This is the upper arm of a sampling robot: a hollow link between two parallel joints 410 mm apart. Design it so that it can be made in parts; five arms a year, with no money for moulds.

Datum: the first joint's axis is z; x runs to the second joint.

- At both ends an actuator body, 74.5 mm across, enters from z = 0.5 and must stop at z = 11. It takes six radial M3 screws at z = 5.5, at 45°, 90°, 135°, 225°, 270° and 315° from x.
- Behind that, the actuator is up to 71 mm across to z = 21 and 62 mm to z = 37, with a plug to about z = 40.
- Cover bands, 86 mm across, reach z = 10 round each joint.
- A flat cable, whose sockets are 25 mm wide, runs folded from end to end.

Worst bending is 35 N m about z. The motors' heat must escape through the link. Outdoors, in sand.

Heat and the lack of moulds both point to metal: 6061-T6, milled in halves and welded along the plane y = 0. No screw lies in that plane. Both ends take the same actuator size, so I make the room alike at each end, and two identical halves form the link.

The wall is 1.5 mm. Midway the link is 64 × 36 mm with a section modulus of about 3800 mm³, so 35 N m gives 9 MPa, little even for metal softened by welding.

The necks are 2.7 mm thick, because a sunk M3 head goes 1.9 mm deep. After welding, both are bored 0.04 mm over the actuator, down to a ledge at z = 11 that sets its depth.

Each end rises to a dome 42 mm high inside, over the actuator's plug. The skin is cut back round the bands. Inside corners are rounded to 5 mm for a ball mill.

The model, in build123d:

```python
"""Upper link half."""

import math
from bisect import bisect
from collections import namedtuple
from itertools import accumulate
from build123d import *

EDGE = 0.4  # lead-in on shaft ends, bores and shoulders
PITCHES = {2.5: 0.45, 3: 0.5, 4: 0.7, 5: 0.8, 6: 1, 12: 1.5, 16: 1.5, 20: 1.5}
CLEAR = {2.5: 2.9, 3: 3.4, 4: 4.5, 5: 5.5, 6: 6.6}
UPPER_L = 410
SHELL, NECK_WALL, NECK_PLAY, NECK_AT, NECK_END, RADIAL_AT, HEAD_SINK = 1.5, 2.7, 0.04, 0.5, 10.5, 5.5, 0.25
ROOM_CORNER, ROOM_FLOOR, ROOM_BLEND, ROOM_END, ROOM_TAPER = 5, 13.5, 20, 7, 8  # inside a link, rounded for an 8 mm ball mill
DOME, DOME_CORNER = ((0, 11), (40.3, 13.2), (39.4, 41), (8, 42), (0, 42)), 19  # radius and z of the room in a barrel
NECK_SEAT, NECK_LEDGE, LEDGE_T = 11, 1.5, 2  # each actuator stops on a ledge in its neck
BARREL_R, BARREL_Z0, BARREL_MID, BARREL_Z1, BARREL_CLEAR = 42, 5, 15, 44, 46.5
BARREL = (BARREL_R, BARREL_Z0, BARREL_MID, BARREL_Z1, 4, 3.5)
UPPER_ROWS = ((0, *BARREL), (45, 39, 8, 18, 43, 3.4, 3.3), (110, 34, 7, 21, 42, 2.7, 2.9), (170, 32, 4, 21, 40, 2.5, 2.7))  # to its middle
UPPER_ROWS += tuple((UPPER_L - x, *shape) for x, *shape in UPPER_ROWS[::-1])
Actuator = namedtuple("Actuator", "name d back_d pcd gear_d flex_d ring_d output_pcd stator_d stator_l rotor_d board_d screws radial "
                                  "ratio rated peak speed spokes spoke_w dowel_d dowel_at")
LARGE = Actuator("Large", 74.5, 60, 55, 62, 43, 44, 30, 50, 14, 29.4, 62, 6, (45, 90, 135, 225, 270, 315), 136, 22, 35, 36, 12, 1.7, 4, 30)
Turned = namedtuple("Turned", "outside bore")
Holes = namedtuple("Holes", "places d depth thread sink ream", defaults=(0, 0, False))


def half_section(shape):
    """The face that is revolved about Z; without a bore it reaches the axis."""
    inside = shape.bore or [(0, shape.outside[0][1]), (0, shape.outside[-1][1])]
    return Face(Wire.make_polygon([(d / 2, 0, z) for d, z in (*shape.outside, *inside[::-1])]))


def radial(r, z, angles):
    """Places on a cylinder, each with its z pointing outward."""
    return [Rot(0, 0, a) * Pos(r, 0, z) * Rot(0, 90, 0) for a in angles]


def clear(places, size, depth, sunk=False):
    return Holes(places, CLEAR[size], depth, sink=2.24 * size * sunk)


def drill(*patterns):
    """Cuts the patterns into the part that is being built; each hole runs down its place's z."""
    for p in patterns:
        core = p.d - PITCHES[p.d] if 0 < p.thread < p.depth else p.d
        mouth = [(p.sink, 1), (p.sink, 0), (p.d, (p.d - p.sink) / 2)] if p.sink else [(p.d, 1)]
        thread = [(p.d, -p.thread), (core, -p.thread)] * (core < p.d)
        cutter = Solid.revolve(half_section(Turned([*mouth, *thread, (core, -p.depth)], [(0, 1), (0, -p.depth - 0.3 * core)])), 360, Axis.Z)
        with Locations(*p.places):
            add(cutter, mode=Mode.SUBTRACT)


def section(x, half, z0, mid, z1, below, above, corner=0.0):
    """The outline across x; fullness 2 is an ellipse, 4 nearly a rounded box. It nowhere bends tighter than corner."""
    edges, turns, count = [], [(math.cos(k * math.pi / 400), math.sin(k * math.pi / 400)) for k in range(401)], 24 if corner else 12
    raised = lambda value, power: math.copysign(abs(round(value, 9)) ** power, value)
    for high, power in ((z1 - mid, above), (z0 - mid, below)):
        wide, tall, fine = half - corner, high - math.copysign(corner, high), []
        for cos, sin in turns:
            out = math.atan2(raised(sin, 2 - 2 / power) / tall, raised(cos, 2 - 2 / power) / wide)
            fine.append((x, wide * raised(cos, 2 / power) + corner * math.cos(out), mid + tall * raised(sin, 2 / power) + corner * math.sin(out)))
        run = [0, *accumulate(map(math.dist, fine, fine[1:]))]
        spots = [(i := bisect(run, s := run[-1] * k / count) - 1, (s - run[i]) / (run[i + 1] - run[i])) for k in range(1, count)]
        points = [Vector(fine[0]), *(Vector(fine[i]) * (1 - share) + Vector(fine[i + 1]) * share for i, share in spots), Vector(fine[-1])]
        ways = [Vector(0, 0, math.copysign(run[-1] / count, way * high)) for way in (1, -1)]
        edges.append(Edge.make_spline(points, ways, parameters=list(range(count + 1)), scale=False))
    return Wire(edges)


def even(rows, count=30):
    """Rows at even steps, on curves that pass through the given ones and never overshoot them."""
    gaps = [math.hypot(b[0] - a[0], max(abs(v - u) for u, v in zip(a[1:5], b[1:5]))) for a, b in zip(rows, rows[1:])]
    rates = [[(v - u) / h for u, v in zip(a, b)] for a, b, h in zip(rows, rows[1:], gaps)]
    slopes = [rates[0], *([2 * p * q / (p + q) if p * q > 0 else 0 for p, q in zip(a, b)] for a, b in zip(rates, rates[1:])), rates[-1]]
    out = []
    for i in range(count):
        s, k = i * sum(gaps) / (count - 1), 0
        while k < len(gaps) - 1 and s > gaps[k]:
            s, k = s - gaps[k], k + 1
        t, h = s / gaps[k], gaps[k]
        out.append([(1 + 2 * t) * (1 - t) ** 2 * a + t * (1 - t) ** 2 * h * p + t * t * (3 - 2 * t) * b + t * t * (t - 1) * h * q
                    for a, b, p, q in zip(rows[k], rows[k + 1], slopes[k], slopes[k + 1])])
    return out


def inset(rows, wall):
    slope = lambda k, i: (rows[min(k + 1, len(rows) - 1)][i] - rows[max(k - 1, 0)][i]) / (rows[min(k + 1, len(rows) - 1)][0] - rows[max(k - 1, 0)][0])
    thick = lambda k, i: wall * math.hypot(1, slope(k, i))
    return [(r[0], r[1] - thick(k, 1), r[2] + thick(k, 2), r[3], r[4] - thick(k, 4), *r[5:]) for k, r in enumerate(rows)]


def crown(row, way):
    """Rows that close a link round its joint's axis, from that row outward."""
    x, half, z0, mid, z1, below, above = row
    outs = [(f, math.sqrt(1 - f * f)) for f in (0.99, 0.97, 0.93, 0.87, 0.8, 0.7, 0.6, 0.5, 0.4, 0.3, 0.2, 0.12)]
    return [(x + way * half * out, half * f, z0, mid, mid + (z1 - mid) * (1 - out ** above) ** (1 / above), below, 2 + (above - 2) * (0.4 + 0.6 * f))
            for f, out in outs]


def barrels(rows):
    return [row[0] for row in rows if row[1:] == BARREL]


def skin(rows):
    """A link's outer body, which closes round each barrel."""
    first, last = (crown(row, way) if row[1:] == BARREL else [] for row, way in ((rows[0], -1), (rows[-1], 1)))
    return Solid.make_loft([section(*row) for row in even([*first[::-1], *rows, *last], 12 * len(barrels(rows)) + 36)])


def passage(rows):
    """The room along a link. It rises over the band and runs into each barrel's dome, and tapers into any other neck."""
    fade, inner = lambda distance: (1 + math.cos(math.pi * min(max(distance / ROOM_BLEND, 0), 1))) / 2, []
    for x, half, z0, mid, z1, below, above in inset(even(rows, 40), SHELL):
        near = min(abs(x - joint) for joint in barrels(rows))
        lift = fade(near - BARREL_CLEAR) * (ROOM_FLOOR - max(z0, BARREL_Z0 + SHELL))
        rise = max(lift, z0 + lift + ROOM_CORNER + 3 - mid)  # of the widest line, which then draws in to keep the wall
        inner.append((x, half - 2.5 * fade(near) - rise / 16, z0 + lift, mid + rise, z1 - fade(near / 2), below, above - rise / 14))
    for way, end in ((1, rows[0]), (-1, rows[-1])):
        if end[1:] != BARREL:
            (_, half, z0, mid, z1, *fullness), face, less = end, end[0] - way * NECK_END, SHELL + ROOM_TAPER
            inner = sorted([(face + way * ROOM_END, half - less, z0 + less, mid, z1 - less, *fullness),
                            *[row for row in inner if abs(row[0] - face) > ROOM_BLEND]])
    return Solid.make_loft([section(*row, ROOM_CORNER) for row in even(inner, 24 + round((rows[-1][0] - rows[0][0]) / ROOM_BLEND))])


def dome():
    """The room in a barrel, over the back of its actuator."""
    with BuildPart() as part:
        with BuildSketch(Plane.YZ) as sketch:
            Polygon(*DOME, align=None)
            for corner, radius in zip(DOME[1:], (ROOM_CORNER, DOME_CORNER)):
                fillet(sketch.vertices().sort_by_distance(corner)[0], radius)
        revolve(axis=Axis.Z)
    return part.part


def neck_d(size):
    return size.d + NECK_PLAY + 2 * NECK_WALL


def neck_screws(size, z=RADIAL_AT):
    return radial(neck_d(size) / 2 - HEAD_SINK, z, size.radial)


def cylinder(d, z0, z1):
    return Solid.make_cylinder(d / 2, z1 - z0, Plane.XY.offset(z0))


UPPER_NECKS = ((LARGE, Pos()), (LARGE, Pos(UPPER_L, 0, 0)))


def neck_holes(size, place):
    return clear([place * p for p in neck_screws(size)], 3, NECK_WALL + 0.5, sunk=True)


def add_necks(necks):
    for size, place in necks:
        add(place * cylinder(neck_d(size), NECK_AT, NECK_SEAT + LEDGE_T))


def bore_necks(necks):
    """Each neck slips over an actuator as far as its ledge, and takes its radial screws."""
    for size, place in necks:
        d, ledge = size.d + NECK_PLAY, size.d - 2 * NECK_LEDGE
        seat = Turned([(d + 2 * EDGE, NECK_AT), (d, NECK_AT + EDGE), (d, NECK_SEAT), (ledge, NECK_SEAT), (ledge, NECK_SEAT + LEDGE_T + 1)], None)
        add(place * Solid.revolve(half_section(seat), 360, Axis.Z), mode=Mode.SUBTRACT)
        drill(neck_holes(size, place))


def link_body(rows, necks):
    """Each barrel is cut back for the band and the next link."""
    with BuildPart() as part:
        add(skin(rows))
        with Locations(*[(x, 0, NECK_END) for x in barrels(rows)]):
            Cylinder(BARREL_CLEAR, BARREL_Z1, align=(Align.CENTER, Align.CENTER, Align.MAX), mode=Mode.SUBTRACT)
        add_necks(necks)
    return part.part


def link_room(rows):
    with BuildPart() as part:
        add(passage(rows))
        with Locations(*[(x, 0) for x in barrels(rows)]):
            add(dome())
    return part.part


body = link_body(UPPER_ROWS, UPPER_NECKS)
room = link_room(UPPER_ROWS)
necks = UPPER_NECKS
side = 1

with BuildPart() as part:
    add(body)
    add(room, mode=Mode.SUBTRACT)
    bore_necks(necks)
    split(bisect_by=Plane.ZX, keep=Keep.TOP if side > 0 else Keep.BOTTOM)

result = part.part
```
